We need the removable half of a clamp that holds a welding torch on a robot, opened whenever a torch is changed.

Use the torch handle's axis as datum. The handle is 38 mm in diameter, of hard laminate. The fixed half is 22 mm thick along the handle and 62 mm wide, and stops 1 mm short of the axis on its own side. It has two M5 threads, 9 mm deep, 25 mm to either side of the axis and at the middle of its thickness.

A collar and a key already locate the torch, so the clamp only has to keep it from shaking loose. Moves put up to 270 N on the handle. Spatter and heat from the arc reach this spot. One per robot, 2,000 robots a year.

The cap must squeeze the handle before it meets the fixed half. Its joint face also stops 1 mm short of the axis, which leaves a 2 mm gap to tighten across.

It is milled from a 6061-T6 block, 22 mm thick and 62 mm wide to match the fixed half. The bore is 38 mm, with 8 mm of metal over the crown.

Two 5.5 mm holes sit 25 mm either side of the axis. Their head seats are 12 mm above the axis and open outward, so a key reaches the screws directly and spatter cannot collect in a deep hole. At the tightest place, 3.3 mm of metal lies between screw hole and bore.

Two screws at a modest 3 kN each press the handle on both halves. Friction is 2 × 6,000 × 0.15 = 1,800 N, against 270 N.

The part in build123d (millimetres):

```python
"""Torch clamp."""

from collections import namedtuple
from math import acos, atan2, cos, dist, pi, radians, sin, tan
from build123d import *

Recess = namedtuple("Recess", "name side at corners r height cored lead", defaults=(0, 0))  # milled down to "at"
Holes = namedtuple("Holes", "name side at points d depth kind through pitch funnel", defaults=("drill", True, None, 0))
Flats = namedtuple("Flats", "name side at across count height")  # for a spanner, milled down to "at"


def ring(circle, count, first=0, centre=(0, 0)):
    """Points evenly spaced on a pitch circle."""
    turns = [radians(first + 360 * k / count) for k in range(count)]
    return tuple((centre[0] + circle / 2 * cos(a), centre[1] + circle / 2 * sin(a)) for a in turns)


def corners(u0, u1, v0, v1):
    return ((u0, v0), (u1, v0), (u1, v1), (u0, v1))


PITCH = {2: 0.4, 3: 0.5, 4: 0.7, 5: 0.8, 6: 1, 8: 1.25, 10: 1.5, 12: 1.75, 14: 2, 16: 2, 20: 2.5}
HOLDER_T = 22
HANDLE_D = 38
CLAMP_GAP = 1
CLAMP_HALF = 31
CLAMP_SCREWS = [(-25, HOLDER_T / 2), (25, HOLDER_T / 2)]
CAP_SEAT = 12
CLAMP_CUTS = [*(Recess("head seat", "+Y", CAP_SEAT, ((u, v), (1.3 * u, v)), 5, 15) for u, v in CLAMP_SCREWS), Holes("screws", "+Y", CAP_SEAT, CLAMP_SCREWS, 5.5, CAP_SEAT - CLAMP_GAP)]
ADD, CUT = Mode.ADD, Mode.SUBTRACT


def way(side):
    return Vector([side[-1] == a for a in "XYZ"]) * (-1 if side[0] == "-" else 1)


def level(side, at):
    """The plane square to that axis, with the other two coordinates as its own."""
    return {"X": Plane.YZ.offset(at), "Y": Plane.XZ.offset(-at), "Z": Plane.XY.offset(at)}[side[-1]]


def seat(side, at, point=(0, 0), turn=0):
    """A place on a face, with z pointing out of it."""
    plane = level(side, at)
    return Location(Plane(plane.from_local_coords(point), plane.x_dir, way(side))) * Rot(0, 0, turn)


def grown(points, r):
    return [(u, v, r) for u, v in points]


def band(circles, inset=0):
    """The outline that a taut band takes round circles (u, v, radius), listed anticlockwise."""
    circles = [(u, v, r - inset) for u, v, r in circles]
    pairs = list(zip(circles, circles[1:] + circles[:1]))
    on = lambda c, a: (c[0] + c[2] * cos(a), c[1] + c[2] * sin(a))
    with BuildSketch() as sketch:
        if len(circles) == 1:
            with Locations(circles[0][:2]):
                Circle(circles[0][2])
        else:
            normals = [atan2(b[1] - a[1], b[0] - a[0]) - acos((a[2] - b[2]) / dist(a[:2], b[:2])) for a, b in pairs]
            with BuildLine():
                for k, (a, b) in enumerate(pairs):
                    before, after = normals[k - 1], normals[k]
                    ThreePointArc(on(a, before), on(a, before + (after - before) % (2 * pi) / 2), on(a, after))
                    Line(on(a, after), on(b, after))
            make_face()
    return sketch.sketch


def disc(d, centre=(0, 0)):
    return band([(*centre, d / 2)])


def outline(points, radius=0, rounded=None):
    """A polygon, with all its corners rounded or those named."""
    with BuildSketch() as sketch:
        Polygon(*points, align=None)
        if radius:
            fillet([v for v in sketch.vertices() if any(dist((v.X, v.Y), p) < 0.01 for p in rounded or points)], radius)
    return sketch.sketch


def slab(sketch, axis, start, end, mode=ADD):
    return extrude(level(axis, start) * sketch, abs(end - start), dir=way(axis[-1]) * (1 if end > start else -1), mode=mode)


def spun(points, axis="Z", centre=(0, 0), mode=ADD):
    """A full body of revolution through (diameter, place on the axis)."""
    half = [(0, points[0][1])] * (points[0][0] > 0) + [(d / 2, z) for d, z in points] + [(0, points[-1][1])] * (points[-1][0] > 0)
    place = seat(axis, 0, centre)
    return revolve(place * (Plane.XZ * outline(half)), Axis(place.position, way(axis)), mode=mode)


def pilot(holes):
    """Diameter and full depth of the drill that opens these holes."""
    pitch = holes.pitch or PITCH.get(holes.d)
    if holes.kind == "tap":
        return round(holes.d - pitch + 0.01, 1), holes.depth + (2 if holes.through else 2.5) * pitch
    if holes.kind == "ream":
        return holes.d - (0.2 if holes.d < 13 else 0.5), holes.depth + (2 if holes.through else 1)
    return holes.d, holes.depth + 0.3 * holes.through


def spanner_outline(flats):
    half = flats.across / 2
    return ring(flats.across / cos(pi / 6), 6) if flats.count == 6 else corners(-half, half, -1.5 * half, 1.5 * half)


def machine(cuts):
    """Takes the milled recesses and the holes out of the piece being built."""
    for cut in cuts:
        out = -1 if cut.side[0] == "-" else 1
        if isinstance(cut, Flats):
            slab(disc(4 * cut.across) - outline(spanner_outline(cut)), cut.side, cut.at, cut.at + out * cut.height, CUT)
            continue
        if isinstance(cut, Recess):
            top = cut.at + out * cut.height
            if cut.lead:
                spun([(2 * cut.r, cut.at), (2 * cut.r, top - out * cut.lead), (2 * (cut.r + cut.lead), top)], cut.side[1], cut.corners[0], CUT)
            else:
                slab(band(grown(cut.corners, cut.r)), cut.side, cut.at, top, CUT)
            continue
        d, depth = pilot(cut)
        full = [(cut.d, -depth)] if cut.through or d == cut.d else [(cut.d, -cut.depth), (d, -cut.depth)]
        mouth = [(cut.funnel, 0), (cut.d, (cut.d - cut.funnel) / 2 / tan(radians(30)))] if cut.funnel else [(cut.d, 0)]
        tool = spun([*mouth, *full, *[(d, -depth)] * (d < cut.d), (0, -depth - 0.3 * d)], mode=Mode.PRIVATE)
        add([seat(cut.side, cut.at, p) * tool for p in cut.points], mode=CUT)


def clamp_outline():
    x = CLAMP_HALF - 2
    return band([(-x, CLAMP_GAP + 2, 2), (x, CLAMP_GAP + 2, 2), (x - 12, 13, 14), (12 - x, 13, 14)]) - disc(HANDLE_D)


with BuildPart() as clamp:
    slab(clamp_outline(), "Z", 0, HOLDER_T)
    machine(CLAMP_CUTS)

result = clamp.part
```
